A small rubber track runs on a drum of 62.5 mm radius, and this ring keeps it from walking off the inboard side. The tread's surface lies at 67 mm radius and its cleats reach the ground at 73 mm, which the ring must not touch. It lies on the drum's face and is held by M3 screws: four on a 57 mm radius, at 41°, 139°, 221° and 319°, and four on 50.5 mm, at 45° and every 90° on. The outer four go through the drum, the inner four into a plastic wheel inside it. The drum only slides onto that wheel, so the ring also carries the drive from wheel to drum, 16 N m at its peak. The drum has 22 mud channels of 5.2 mm on a 56 mm radius, the first at 0°, which must stay open. An arm that does not turn with the drum passes 5 mm from its face, and the screw heads, 1.65 mm high, have to clear it. Twenty a year; stones and wet.

Between drum and arm there are 5 mm, of which the screw heads take 1.65. A 2 mm sheet leaves 1.35 mm of running clearance and is still stiff enough to turn a belt's edge back. The drive's 16 N m puts 317 N on the inner screws' circle, or 79 N on each screw. Over 3 x 2 mm that is 13 MPa, which is little for 5052.

The outside diameter is 142 mm. That stands 4 mm above the tread's surface, so the belt cannot climb over easily, and stays 2 mm inside the cleats' tips, off the ground. The bore is 92 mm, just inside the inner screws.

All holes go straight through a flat blank, so laser cutting in 5052 makes the piece in one operation, with no tooling. The 22 mud holes match the drum's channels. The narrowest bridge, between a mud hole and an inner screw hole, is 2.4 mm, more than the sheet's thickness.

The blank is tumbled to take the laser's burr off the edge that the rubber rubs on, then polished.

The model, in build123d:

```python
"""Root flange."""

import math
from build123d import *

SPROCKET_TEETH = 22
GULLET_AT = 56
CLEAR = {3: 3.4, 4: 4.5, 5: 5.5}
FLANGE_R = 71
FLANGE_T = 2
FLANGE_BORE_R = 46
WHEEL_SCREW_R = 50.5
RIM_SCREW_R, RIM_SCREW_TEETH, MUD_WAY_D = 57, (2, 8, 13, 19), 5.2  # each outer screw stands midway between two mud holes, after the one with this number, counted from 0; the last size is a mud hole's
HIGH = (Align.CENTER, Align.CENTER, Align.MAX)


def polar(radius, angle, centre=(0, 0)):
    return centre[0] + radius * math.cos(math.radians(angle)), centre[1] + radius * math.sin(math.radians(angle))


def ring_of(radius, count, start=0):
    return [polar(radius, start + 360 * k / count) for k in range(count)]


def holes(plane, points, d, depth, lead=0):
    """Holes that go into a plane from above, as one cutter."""
    with BuildPart() as cutter:
        with Locations(plane), Locations(*points):
            Cylinder(d / 2, depth, align=HIGH)
            if lead:
                Cone(d / 2, d / 2 + lead, lead, align=HIGH)
    return cutter.part


def top(z):
    return Plane.XY.offset(z)


def washer(bore, outside, thickness, points=(), d=0):
    """A flat ring, with a circle of holes if it has one."""
    with BuildPart() as part:
        with BuildSketch():
            Circle(outside / 2)
            Circle(bore / 2, mode=Mode.SUBTRACT)
            for point in points:
                with Locations(point):
                    Circle(d / 2, mode=Mode.SUBTRACT)
        extrude(amount=thickness)
    return part.part


WHEEL_SCREWS = ring_of(WHEEL_SCREW_R, 4, 45)
RIM_SCREWS = [polar(RIM_SCREW_R, (k + 0.5) * 360 / SPROCKET_TEETH) for k in RIM_SCREW_TEETH]
MUD_WAYS = ring_of(GULLET_AT, SPROCKET_TEETH)

with BuildPart() as part:
    add(washer(2 * FLANGE_BORE_R, 2 * FLANGE_R, FLANGE_T, RIM_SCREWS + WHEEL_SCREWS, CLEAR[3]))
    add(holes(top(FLANGE_T), MUD_WAYS, MUD_WAY_D, FLANGE_T), mode=Mode.SUBTRACT)

result = part.part
```
